The mower's hood hangs between two rails, and this is the left one. Take the centre of its foot as datum, with s running back along the sloping body and h square to it.

The foot is welded to a flat ledge, in which a 6 mm hole under the tube's bore lets water out. The rail rises to h 71 and runs back parallel to the slope. A 20 mm cross tube meets it from the inner side at s 43, h 71. The hood is held by two M5 blind rivet nuts (7 mm hole, 12 mm long) in the inner side at s 93 and 343. The side wall's inner face lies 11 mm outboard of the foot's centre and rises beside the rail from about s 630; weld to it there. Stop before s 700.

Someone will lean on it: allow 500 N at mid-span. Outdoors, painted, 500 a year.

Leaning sets the tube. Over 630 mm between supports, 500 N gives 500 × 630 / 4 = 79 N m. A 22 × 2 mm tube in S235 takes that at 137 MPa; a 16 × 2 tube would reach 286 and yield. The 22 mm size also puts the tube's side exactly on the wall, 11 mm from its centre, so it welds without a packer.

It is one length with one bend, at 36 mm centreline radius. That brings the tube to its straight run by s 36, ahead of the cross tube's centre. The rail ends at s 673, which leaves over 40 mm lying against the wall for the weld.

The two 7 mm holes go through the inner side only. From there to the far inside wall is 20 mm, so the 12 mm rivet nuts have room.

The part in OpenSCAD (millimetres):

```openscad
// Left rail.

$fn = 192;

RAIL_D = 22;
RAIL_WALL = 2;
RAIL_BEND = 36;
RAIL_FOOT = 17;  // up the slope from the body's nose, as are RAIL_END and HOOD_SCREWS; s, from the foot's centre, is 17 less
RAIL_H = 71;
RAIL_END = 690;
RIVET_NUT = [7, 10, 1, 12];  // M5: hole, flange, its thickness, length
HOOD_SCREWS = [110, 360];  // up the slope from the nose, under the hood
side = 1;
eps = 0.01;

// A solid bar along the rail's centreline, longer by extra at both ends
module bar(r, extra = 0) {
    translate([0, 0, -extra])
        cylinder(r = r, h = RAIL_H - RAIL_BEND + extra + eps);
    translate([0, RAIL_BEND, RAIL_H - RAIL_BEND])
        rotate([90, 0, -90])
            rotate_extrude(angle = 90)
                translate([RAIL_BEND, 0])
                    circle(r);
    translate([0, RAIL_BEND - eps, RAIL_H])
        rotate([-90, 0, 0])
            cylinder(r = r, h = RAIL_END - RAIL_FOOT - RAIL_BEND + eps + extra);
}

difference() {
    bar(RAIL_D / 2);
    bar(RAIL_D / 2 - RAIL_WALL, extra = 1);
    for (s = HOOD_SCREWS)
        translate([0, s - RAIL_FOOT, RAIL_H])
            rotate([0, -side * 90, 0])
                cylinder(d = RIVET_NUT[0], h = RAIL_D);  // for the hood's rivet nuts
}
```
